Design the pivot on which a push rod swings in a robot's elbow drive. Heights are from the flat seat of the lever that holds the pivot, positive towards the rod.

- Lever: a 28 H7 bore, 31 mm deep, in a seat at least 54 mm across. Behind it is a 6 mm wall with an 11 mm hole, open to a socket-head bolt and its hexagon key through a 17 mm counterbore.
- Rod: it swings on a sealed roller bearing, 20 × 42 × 30 mm, from +10 to +40. The rod's near face is at +4, with a 36 mm opening round the pivot.
- The bearing's inner ring must be clamped from the free end by a 26 mm washer.
- Load: 13.7 kN radially at the bearing's middle, reversing.
- The pivot must not creep out of the lever.
- 1,200 a year.

The pivot is a cantilever. From the bearing's middle to the root of the 20 mm journal is 15 mm, so the root sees 13,700 × 15 / 785 = 262 MPa. S235 mild steel is sure of only 235 before it yields, so the pin is 42CrMo4, quenched and tempered, and turned in one piece.

Because the load reverses, the pin could crack without ever yielding. This steel bears about 450 MPa of reversed bending where it is smooth, and a sharp corner at the journal's root would at least double the 262 MPa to 524. So the root has a 1 mm radius, sunk 1 mm into the collar's face so that the ring still seats, on a band from 23 to 25 mm across. With the radius's notch factor of 1.9, the root still sees 262 × 1.9 = 498 MPa.

The pin is therefore gas-nitrided, 0.4 mm deep. Handbooks give notched shafts of 30 to 40 mm 1.3 to 2 times their fatigue strength for that, and thinner ones more. Even 1.3 makes 450 × 1.3 = 585 MPa, 17% above the 498. A 25 mm journal would do without nitriding, but the bearing's bore is 20 mm. Nitriding swells the pin by about 0.01 mm, so journal and shank are first turned that much thinner, and both threads are plugged.

The collar's foot has the same 1 mm radius. It sees 13,700 × 22 / 1,726 = 175 MPa, or 385 with a notch factor of 2.2.

The shank is 28.04 mm thick and 30 mm long, a press fit in the bore. A 46 mm flange, 3 mm thick, lies on the lever's seat and clears the rod by 1 mm. An M10 thread in the foot takes a bolt through the rear wall, which draws the flange down and stops creep if the press fit relaxes.

Above the flange, a 26 mm collar passes the rod's opening and carries the bearing's inner ring. The journal ends 0.3 mm below the ring's top, so the washer, pulled by an M8 screw, clamps the ring and not the pin. The M8 hole ends well above the journal's root, where the section must stay whole.

The model, in build123d:

```python
"""Link pin. Z runs towards the free end; z = 0 is the rod's middle, 24 mm above the lever's seat."""

import math
from typing import NamedTuple
from build123d import *

LEAD = 0.5  # lead-in chamfer, and the break on milled edges that a hand meets
REAM_STOCK, REAM_LEAD = 0.2, 0.6  # the drill before a reamer is so much smaller, and goes so much deeper
TIGHT = 0.005
PITCHES = {3: 0.5, 4: 0.7, 5: 0.8, 6: 1, 8: 1.25, 10: 1.5, 12: 1.75, 16: 2}
PIVOT_Z = 24
LINK_Z = 20
LINK_SEAT = -14
LINK_BEARING = (20, 42, 30)
LINK_SHANK_D = 28
LINK_SHANK_L = 30
LINK_FLANGE_R = 23
WAYS = {"+Z": ((1, 0, 0), (0, 0, 1)), "-Z": ((1, 0, 0), (0, 0, -1)), "+X": ((0, 1, 0), (1, 0, 0)),
        "-X": ((0, 1, 0), (-1, 0, 0)), "+Y": ((1, 0, 0), (0, 1, 0)), "-Y": ((1, 0, 0), (0, -1, 0))}


def at(x=0, y=0, z=0, way="+Z"):
    """A place on a face that looks along way."""
    return Location(Plane((x, y, z), *WAYS[way]))


def tangents(circles, grow=0):
    """For each circle (x, y, r) of an anticlockwise outline: where the outline meets it, its middle, and where it leaves. r < 0 is a hollow corner."""
    circles = [(x, y, r + grow) for x, y, r in circles]
    normals = [math.atan2(b[1] - a[1], b[0] - a[0]) - math.acos((a[2] - b[2]) / math.dist(a[:2], b[:2])) for a, b in zip(circles, circles[1:] + circles[:1])]
    arcs = []
    for (x, y, r), before, after in zip(circles, normals[-1:] + normals, normals):
        turn = (after - before) % math.tau - (math.tau if r < 0 else 0)
        arcs.append([(x + r * math.cos(a), y + r * math.sin(a)) for a in (before, before + turn / 2, after)])
    return arcs


def outline(circles, grow=0, z=0):
    """The arcs and tangents round those circles, at height z."""
    arcs = [[(*p, z) for p in arc] for arc in tangents(circles, grow)]
    return Wire([e for arc, onward in zip(arcs, arcs[1:] + arcs[:1]) for e in (Edge.make_three_point_arc(*arc), Edge.make_line(arc[2], onward[0]))])


def oblong(x0, x1, y0, y1, r):
    return [(x0 + r, y0 + r, r), (x1 - r, y0 + r, r), (x1 - r, y1 - r, r), (x0 + r, y1 - r, r)]


def centred(length, width, r):
    return oblong(-length / 2, length / 2, -width / 2, width / 2, r)


def prism(circles, z0, z1, grow=0):
    return Solid.extrude(Face(outline(circles, grow, z0)), (0, 0, z1 - z0))


def revolved(points):
    """A solid round Z from (r, z) or (r, z, corner radius)."""
    face = Face(Wire.make_polygon([(p[0], 0, p[1]) for p in points]))
    for r, z, radius in (p for p in points if len(p) == 3):
        face = face.fillet_2d(radius, [min(face.vertices(), key=lambda v: math.hypot(v.X - r, v.Z - z))])
    return Solid.revolve(face, 360, Axis.Z)


def rod(r, z0, z1):
    return Solid.make_cylinder(r, z1 - z0, Plane((0, 0, z0)))


def brick(x0, x1, y0, y1, z0, z1):
    return Solid.make_box(x1 - x0, y1 - y0, z1 - z0, Plane((x0, y0, z0)))


class Cut(NamedTuple):
    """A machined feature. Its place lies on the finished face, with Z out of the metal."""
    kind: str
    place: Location
    d: float
    depth: float = 0
    inner: float = 0  # what is cast or cut open already, the spigot that stays, or the radius of a rim's corners
    over: float = 0  # metal that may stand above the place
    width: float = 0
    through: bool = False
    pitch: float = 0  # of a thread that isn't coarse
    lead: float = LEAD


def tapped(places, size, depth, through=False, pitch=0):
    return [Cut("thread", p, size, depth, through=through, pitch=pitch) for p in places]


def tap_drill(cut):
    """Diameter and depth of the hole under a thread."""
    pitch = cut.pitch or PITCHES[cut.d]
    return round(cut.d - pitch + 0.001, 1), cut.depth + (2 * pitch + 0.5 if cut.through else 2.5 * pitch), pitch


def removed(cuts):
    """The metal that these features take away."""
    solids = []
    for c in cuts:
        r, top, point = c.d / 2, c.over + 0.01, math.tan(math.radians(20))
        if c.kind == "face":
            tool = prism(oblong(-r, r, -c.width / 2, c.width / 2, 10), 0, c.over) if c.width else revolved(tube(c.inner, c.d, 0, c.over))
        elif c.kind == "seat":
            tool = revolved([(0, 0), (r + c.lead, 0), (r, -c.lead), (r, -c.depth), (0, -c.depth)])
        elif c.kind == "mouth":
            tool = revolved([(0, 0), (r + c.lead, 0), (r - c.lead, -2 * c.lead), (0, -2 * c.lead)])
        elif c.kind == "rim" and c.width:
            edge = centred(c.d, c.width, c.inner)
            tool = prism(edge, -c.depth, c.lead, c.depth) - Solid.make_loft([outline(edge, -c.lead - z, z) for z in (-2 * c.depth, 2 * c.lead)], ruled=True)
        elif c.kind == "rim":
            tool = revolved([(r - 2 * c.lead, c.lead), (r - c.lead + c.depth, -c.depth), (r + 2 * c.depth, c.lead)])
        elif c.kind == "groove":
            tool = revolved(tube(c.inner, c.d + 1, -c.depth, 0))
        elif c.kind == "spigot":
            tool = revolved([(c.inner / 2 - LEAD, 0), (r, 0), (r, -c.depth), (c.inner / 2, -c.depth), (c.inner / 2, -LEAD)])
        elif c.kind in ("pocket", "counterbore"):
            tool = rod(r, -c.depth, top)
        elif c.kind == "flat":
            tool = brick(-r, r, -c.width / 2, c.width / 2, 0, c.over)
        elif c.kind == "slot":
            tool = prism([(x, 0, c.width / 2) for x in (-r, r)], 0, c.over)
        elif c.kind == "thread":
            d, deep, _ = tap_drill(c)
            full = deep - 0.5 if c.through else c.depth
            tool = revolved([(0, top), (r, top), (r, -full), (d / 2, -full), (d / 2, -deep), (0, -deep - d / 2 * point)])
        elif c.kind == "reamed":
            pilot, deep = r - REAM_STOCK / 2, c.depth + REAM_LEAD
            tool = revolved([(0, top), (r, top), (r, -c.depth), (pilot, -deep), (0, -deep - pilot * point)])
        else:
            tool = revolved([(0, top), (r, top), (r, -c.depth), (0, -c.depth - r * point)])
        solids.append(c.place * tool)
    return solids


def apart(a, b):
    return any(p > q + 0.1 for p, q in (*zip(a.min, b.max), *zip(b.min, a.max)))


def machine(cuts):
    """Takes the features off the part that is being built; those that lie apart go in one pass."""
    passes = []
    for tool in removed(cuts):
        box = tool.bounding_box(optimal=False)
        free = next((p for p in passes if all(apart(box, other) for _, other in p)), None)
        passes.append([(tool, box)]) if free is None else free.append((tool, box))
    for tools in passes:
        add([tool for tool, _ in tools], mode=Mode.SUBTRACT, clean=False)


def broken(profile, size=LEAD):
    """An anticlockwise lathe profile (r, z) with a chamfer on each square outside corner."""
    points = []
    for a, b, c in zip(profile[-1:] + profile, profile, profile[1:] + profile[:1]):
        u, v = Vector(b) - Vector(a), Vector(c) - Vector(b)
        if b[0] > 0 and u.normalized().cross(v.normalized()).Z > 0.99:
            cut = min(size, 0.3 * u.length, 0.3 * v.length)
            points += [(round(p.X, 3), round(p.Y, 3)) for p in (Vector(b) - u.normalized() * cut, Vector(b) + v.normalized() * cut)]
        else:
            points.append(b)
    return points


def tube(bore, outside, z0, z1):
    return [(bore / 2, z0), (outside / 2, z0), (outside / 2, z1), (bore / 2, z1)]


LINK_TOP = LINK_SEAT + LINK_BEARING[2]
LINK_FOOT = -PIVOT_Z - LINK_SHANK_L
LINK_COLLAR_R = 13
ROOT_R, ROOT_W = 1, 1.2  # the radius at the roots of collar and journal; the groove that sinks the journal's into the collar's face is so wide
LINK_ROOTS = [(LINK_COLLAR_R, -LINK_Z - 1), (LINK_BEARING[0] / 2 - TIGHT, LINK_SEAT - ROOT_R)]
# Gas-nitrided 0.4 deep, with both threads plugged; these are the sizes after it
LINK_PIN = [(0, LINK_FOOT), (LINK_SHANK_D / 2 + 0.02, LINK_FOOT), (LINK_SHANK_D / 2 + 0.02, -PIVOT_Z), (LINK_FLANGE_R, -PIVOT_Z), (LINK_FLANGE_R, -LINK_Z - 1), LINK_ROOTS[0],
            (LINK_COLLAR_R, LINK_SEAT), (LINK_BEARING[0] / 2 + ROOT_W, LINK_SEAT), (LINK_BEARING[0] / 2 + ROOT_W, LINK_SEAT - ROOT_R), LINK_ROOTS[1],
            (LINK_BEARING[0] / 2 - TIGHT, LINK_TOP - 0.3), (0, LINK_TOP - 0.3)]


def link_pin_cuts():
    return [*tapped([at(z=LINK_FOOT, way="-Z")], 10, 21), *tapped([at(z=LINK_TOP - 0.3)], 8, 15.5)]


profile = LINK_PIN
cuts = link_pin_cuts()
lead = LEAD

with BuildPart() as part:
    add(revolved([(*p, ROOT_R) if p in LINK_ROOTS else p for p in (broken(profile, lead) if lead else profile)]))
    machine(cuts)

result = part.part
```
